A felt wheel oils the rack of a robot track, and this bracket hangs it under the carriage. Take the wheel's upright axis and the carriage's underside as datum. The wheel comes on a bought axle with an M10 thread, 8 mm long, that points up from a shoulder 121.5 mm below the carriage. The wheel is 63 mm across and lies below that shoulder. An oil fitting screws into the axle's top, and its tube rises straight up the axis through a hole in the carriage, so that line must stay free. Along the track, the drive's guard ends 95 mm ahead of the axis and a guide block begins 147 mm behind it. The rack's teeth pass 26 mm to one side, their top 128 mm down. The load is the drag of oiled felt and the carriage's starts and stops. It must come off from below. 60 a year.

Because the tube comes down on the axis, the bracket cannot hang straight above the wheel. It is a Z: a lower foot holds the axle, a web rises 40 mm behind the axis, and an upper foot runs further back under the carriage, to 100 mm. That ends 47 mm before the guide block.

Laser-cut and folded S235, 6.35 mm thick, suits this volume and gives the M10 thread four turns, enough for a felt wheel. The thread is cut after folding. The lower foot's underside lies 121.5 mm down, where the axle's shoulder seats, and above the rack's top.

The bracket is 52 mm wide, so its edge just reaches the line of the rack's tooth tips, 6.5 mm above the rack. Two 9 mm holes, 28 mm apart, take M8 screws from below. Their half millimetre of play lets the wheel be set to the rack.

The part in build123d (millimetres):

```python
"""Oiler bracket."""

from build123d import *

THIN, MEDIUM, THICK = 3.04, 4.76, 6.35
BEND = {THIN: 4, MEDIUM: 6, THICK: 8}
CLEAR = {5: 5.5, 6: 6.6, 8: 9, 10: 11, 12: 13.5, 16: 17.5}
RACK = 29
RACK_Z = 263
PINION_W = 30
MOUNT_Z = 450
CAR_T = 30
CAR_UNDER = MOUNT_Z - CAR_T
DRIVE_T = 18
DRIVE_Z = MOUNT_Z + DRIVE_T
PINION_Z = RACK_Z + (RACK - PINION_W) / 2 - DRIVE_Z
OILER_Z = DRIVE_Z + PINION_Z
AXLE_SEAT = 36
AXLE_THREAD = 10
OILER_W, OILER_TOE, OILER_WEB, OILER_HEEL, OILER_HOLES = 52, -20, 40, 100, [(-14, 82), (14, 82)]


def bent_section(points, t, plane):
    """The section of sheet t thick, bent along a centre line."""
    with BuildSketch(plane) as section:
        with BuildLine():
            FilletPolyline(*points, radius=BEND[t] + t / 2)
        trace(line_width=t)
    return section.sketch


OILER_DROP = OILER_Z + AXLE_SEAT - CAR_UNDER
OILER_LINE = [(OILER_TOE, OILER_DROP + THICK / 2), (OILER_WEB, OILER_DROP + THICK / 2), (OILER_WEB, -THICK / 2), (OILER_HEEL, -THICK / 2)]

with BuildPart() as bracket:
    extrude(bent_section(OILER_LINE, THICK, Plane.YZ), OILER_W / 2, both=True)
    with Locations(*OILER_HOLES):
        Hole(CLEAR[8] / 2)
    Hole(AXLE_THREAD / 2)

result = bracket.part
```
